An air-control cabinet on a manipulator needs its underside closed. The datum is the front face of the cabinet's steel back plate, with its lower edge and the middle of its width.

- The back plate is 250 mm wide. The floor stays on it permanently, its underside level with the plate's lower edge.
- The cabinet reaches 98 mm forwards.
- A removable cover, 249.5 mm wide, closes front and sides. At the bottom it is held by one 4.2 mm tapping screw on each side, driven from outside, 51 mm in front of the datum face and 18 mm above the underside.
- Two pressure regulators are set from below. Their knobs, 28 mm in diameter, must pass down through the floor, 22 mm in front of the face, 8 and 84 mm to the right of the middle.

Indoors; 80 are made each year.

The cover's screws come from the sides, so the floor needs something upright outside the cover. It is a strip with a tab folded up at each end.

The tabs stand 250 mm apart inside, which leaves the 249.5 mm cover 0.5 mm of play. They are 32 mm high, so the screws at 18 mm sit well inside them. Their holes are 4.5 mm, a clearance, because the thread is cut in the cover.

The strip is 98 mm deep, like the cabinet, and 253 mm wide over the tabs. Its rear edge is welded to the back plate, and front and rear need no fold.

Two 30 mm holes let the 28 mm knobs through with 1 mm all round. The regulators can then be fitted from inside with their knobs on.

It is 1.5 mm DC01, laser-cut with every hole, folded twice and painted with the back plate.

The part in OpenSCAD (millimetres):

```openscad
// Cabinet floor. The origin is the middle of its underside, 49 in front of the back plate's front face.
// Seen from the front, x points left; y points forwards and z up.

$fn = 96;

SHEET = 1.5;
BEND_R = 1.5;
TAPPING_CLEAR = 4.5;
CABINET_W = 250;
CABINET_D = 102;
CABINET_BACK_T = 4;
CABINET_TAB = 32;
CABINET_SCREW = [55, 18];  // from the back, from the end
KNOB_HOLE = 30;
REGULATORS_AT = [[8, -112], [84, -112]];  // to the right and up from the back plate's middle; their knobs stand out through the floor
REGULATOR = [46, 46, 44];

CABINET_INSIDE = CABINET_D - CABINET_BACK_T;
width = CABINET_W + 2 * SHEET;
outer = SHEET + BEND_R;
eps = 0.01;

// Upright outline with its bottom corners rounded about the bend centres.
module bend_outline(w, r, top) {
    hull() {
        for (side = [-1, 1])
            translate([side * (w / 2 - r), outer])
                circle(r);
        translate([-w / 2, outer])
            square([w, top - outer]);
    }
}

// Sheet folded up from z = 0, with a flange at each end of x.
module tray() {
    rotate([90, 0, 0])
        linear_extrude(CABINET_INSIDE, center = true)
            difference() {
                bend_outline(width, outer, CABINET_TAB);
                bend_outline(width - 2 * SHEET, BEND_R, CABINET_TAB + eps);
            }
}

difference() {
    tray();

    // screw holes through both flanges
    translate([0, CABINET_SCREW[0] - CABINET_BACK_T - CABINET_INSIDE / 2, CABINET_SCREW[1]])
        rotate([0, 90, 0])
            cylinder(d = TAPPING_CLEAR, h = width + 2 * eps, center = true);

    // knob holes
    for (at = REGULATORS_AT)
        translate([-at[0], (REGULATOR[2] - CABINET_INSIDE) / 2, -eps])
            cylinder(d = KNOB_HOLE, h = SHEET + 2 * eps);
}
```
